A robot's base is covered by a rolled aluminium drum that is lowered over the chassis and screwed at its foot. Its upper edge would be free to wander, so lugs inside it must find the chassis posts and hold it central.

- The drum is 2 mm thick with an inside radius of 278 mm. The lug is welded to it.
- Each post is 12 mm in diameter, upright, 252 mm from the drum's axis.
- The post's end stands 10 mm above the drum's upper edge. A sponge seal lines the top 6 mm of the drum inside.
- The drum goes on by hand, from above, and must find all four posts at once.
- Sideways load: 290 N, the drive's full thrust with the drum against a door frame, all on one lug.
- 100 a year.

The lug is a small tab with a hole that drops over the post. The hole is 13 mm, leaving 0.5 mm all round for the scatter of welding. Its underside is countersunk to 15 mm, so that all four lugs lead themselves onto their posts as the drum comes down.

The outer edge is cut to the drum's 278 mm radius, so the weld has no gap to fill. From there the tab reaches 40 mm inwards and is 26 mm wide, which leaves 6.5 mm of metal beside the hole.

It is 5 mm 5052 sheet, a weldable alloy that suits an aluminium drum. The countersink leaves 4 mm of straight hole, so the full 290 N on a 12 mm post bears with 290 / (12 × 4) = 6 MPa. Laser cutting gives the outline; the hole is drilled and countersunk.

CAD program (build123d, mm):

```python
"""Top lug."""

from build123d import *

DRUM_R = 280
DRUM_T = 2
LUG_T = 5  # lugs inside the drum
LUG_W = 26
TOP_LUG_HOLE = 13
UPPER_POST_R = 252
LEAD_IN = 0.5
DOWN = (0, 0, -1)


def facing(point, way, along=None):
    """A place whose z axis points that way."""
    return Plane(origin=point, x_dir=along, z_dir=way).location


def lug(radius, hole):
    """A tab whose outer edge follows the inside of the drum; its hole is the origin."""
    with BuildPart() as tab:
        with BuildSketch():
            with Locations((20, 0)):
                RectangleRounded(40 + hole + 15, LUG_W, 6)
            with Locations((-radius, 0)):
                Circle(DRUM_R - DRUM_T, mode=Mode.INTERSECT)
            Circle(hole / 2, mode=Mode.SUBTRACT)
        extrude(amount=LUG_T)
    return tab.part


with BuildPart() as tab:
    add(lug(UPPER_POST_R, TOP_LUG_HOLE))
    with Locations(facing((0, 0, 0), DOWN)):  # finds the post as the drum comes down
        CounterSinkHole(TOP_LUG_HOLE / 2, TOP_LUG_HOLE / 2 + 2 * LEAD_IN, counter_sink_angle=90)

result = tab.part
```
